This is the body of a 100 ml all-glass hand syringe, 10,000 a year: it holds and measures the liquid and carries a Luer slip tip to ISO 80369-7 (3.925 to 3.990 mm at the end, 6% taper, at least 7.5 mm long), whose needles get knocked sideways. Its plunger is 33.989 mm in diameter, needs 0.005 to 0.017 mm of play and 50 mm of guide when full, and, measured back from its flat face, has a 2 mm bevel with a reading edge at 2 mm, a ground side to 156 mm and a thumb disc at 190.5 mm, with 20 mm of finger room wanted ahead of that disc when empty. Users dose in 4 ml steps, mostly 20 ml, hold it against 1.4 bar, lay it on benches sloping 5°, and steam it at 134 °C.

The bore has to be true to microns, yet both ends need flame work. I form the ends on precision-bore borosilicate tube, anneal, fire the scale, then grind the cone and lap the bore to 34 ±0.003 mm.

- **Depth:** 110.1 mm of stroke, 50.9 mm of guide, a 4 mm mouth taper and the 2 mm bevel make 167 mm. That leaves 23.5 mm for the finger.
- **Closed end:** the last 7 mm opens to 34.8 mm so the lap can run out. The wall there is 1.6 mm, and hoop stress at 1.4 bar is 1.5 MPa.
- **Tip:** 3.96 mm at the end, running out through a 6 mm radius into a 5.2 mm root, with no step to start a crack.
- **Flange:** 50 mm across, with flats 44 mm apart against rolling.
- **Scale:** zero is 2 mm behind the floor, then 25 steps of 4.41 mm, with a long line every 20 ml. The lines are drawn 0.1 mm deep but printed in stain.

CAD program (CadQuery, mm):

```python
"""Barrel: the mouth is at z = 0 and the tip points up, to +Z."""

from math import pi
import cadquery as cq

BARREL_D = 38
BORE = 34
BORE_DEPTH = 167
BORE_CORNER_R = 2
RELIEF_D = 34.8  # undercut at the closed end, where the lap runs out and the plunger lands free
RELIEF_Z = 162
LAND_Z = 160  # where the fitting bore ends
RELIEF_R = 3
MOUTH_D = 35.6  # tapers to the bore within the flange, and eases the plunger in
MOUTH_R = 0.8
FRONT_WALL = 3
FRONT_R = 4
FRONT_Z = BORE_DEPTH + FRONT_WALL
FLANGE_D = 50
FLANGE_T = 4
FLANGE_EDGE_R = 1.8
FLANGE_ROOT_R = 2
FLANGE_FLATS = 44  # two flats stop it rolling
FLAT_EDGE_R = 0.8
LUER_D = 3.96
LUER_TAPER = 0.06
LUER_L = 8.5
TIP_L = 14
TIP_EDGE_R = 0.3  # eases the cone into a hub
ROOT_D = 5.2
ROOT_R = 1.5
ROOT_BLEND = 2
RUN_OUT_R = 6  # the cone runs out into the root without a step
CHANNEL_D = 1.6
CHANNEL_R = 1
CHANNEL_EDGE = 0.15
TIP_Z = FRONT_Z + TIP_L
CONE_Z = TIP_Z - LUER_L
CONE_D = LUER_D + LUER_TAPER * LUER_L
BEVEL = 2  # clears the bore's corner; its rear edge is read against the ticks
CAPACITY_ML = 100
DIVISION_ML = 4
LONG_EVERY = 5
SHORT_ARC = 45
LONG_ARC = 72
SCALE_ANGLE = -120
TICK_W = 0.6
TICK_DEPTH = 0.1
STROKE = CAPACITY_ML * 1000 / (pi / 4 * BORE**2)
DIVISIONS = CAPACITY_ML // DIVISION_ML
TICK_PITCH = STROKE / DIVISIONS
ZERO_Z = BORE_DEPTH - BEVEL
TICKS = {
    LONG_ARC: [ZERO_Z - i * TICK_PITCH for i in range(0, DIVISIONS + 1, LONG_EVERY)],
    SHORT_ARC: [ZERO_Z - i * TICK_PITCH for i in range(DIVISIONS) if i % LONG_EVERY],
}


def rim(part, d, z):
    """The circular edge of diameter d at height z."""
    return part.edges("%CIRCLE").filter(
        lambda e: abs(e.radius() - d / 2) < 1e-3 and abs(e.Center().z - z) < 1e-3
    )


# finger flange and body
barrel = cq.Workplane("XY").circle(FLANGE_D / 2).extrude(FLANGE_T).edges("%CIRCLE").fillet(FLANGE_EDGE_R)
barrel = barrel.union(cq.Workplane("XY").circle(BARREL_D / 2).extrude(FRONT_Z))
barrel = rim(barrel, BARREL_D, FLANGE_T).fillet(FLANGE_ROOT_R)
barrel = rim(barrel, BARREL_D, FRONT_Z).fillet(FRONT_R)
barrel = barrel.intersect(
    cq.Workplane("XY").box(2 * FLANGE_D, FLANGE_FLATS, TIP_Z, centered=(True, True, False))
)
barrel = barrel.faces("|Y").edges().fillet(FLAT_EDGE_R)

# root and Luer cone
tip = (
    cq.Workplane("XZ")
    .polyline([(0, FRONT_Z), (ROOT_D / 2, FRONT_Z), (ROOT_D / 2, CONE_Z - ROOT_BLEND),
               (CONE_D / 2, CONE_Z), (LUER_D / 2, TIP_Z), (0, TIP_Z)])
    .close()
    .revolve(360, (0, 0), (0, 1))
)
barrel = barrel.union(tip)
barrel = rim(barrel, ROOT_D, FRONT_Z).fillet(ROOT_R)
barrel = rim(barrel, CONE_D, CONE_Z).fillet(RUN_OUT_R)
barrel = rim(barrel, LUER_D, TIP_Z).fillet(TIP_EDGE_R)

# mouth, bore, relief and channel
bore = (
    cq.Workplane("XZ")
    .polyline([(0, 0), (MOUTH_D / 2, 0), (BORE / 2, FLANGE_T), (BORE / 2, LAND_Z),
               (RELIEF_D / 2, RELIEF_Z), (RELIEF_D / 2, BORE_DEPTH), (0, BORE_DEPTH)])
    .close()
    .revolve(360, (0, 0), (0, 1))
)
barrel = barrel.cut(bore).cut(cq.Workplane("XY").circle(CHANNEL_D / 2).extrude(TIP_Z))
barrel = rim(barrel, MOUTH_D, 0).fillet(MOUTH_R)
barrel = rim(barrel, RELIEF_D, RELIEF_Z).fillet(RELIEF_R)
barrel = rim(barrel, RELIEF_D, BORE_DEPTH).fillet(BORE_CORNER_R)
barrel = rim(barrel, CHANNEL_D, BORE_DEPTH).fillet(CHANNEL_R)
barrel = rim(barrel, CHANNEL_D, TIP_Z).chamfer(CHANNEL_EDGE)

# ticks
for arc, heights in TICKS.items():
    ticks = cq.Workplane("XZ")
    for z in heights:
        ticks = ticks.polyline([
            (BARREL_D / 2 - TICK_DEPTH, z),
            (BARREL_D / 2, z - TICK_W / 2),
            (BARREL_D / 2 + TICK_DEPTH, z),
            (BARREL_D / 2, z + TICK_W / 2),
        ]).close()
    ticks = ticks.revolve(arc, (0, 0), (0, 1))
    barrel = barrel.cut(ticks.rotate((0, 0, 0), (0, 0, 1), SCALE_ANGLE - arc / 2))

result = barrel
```
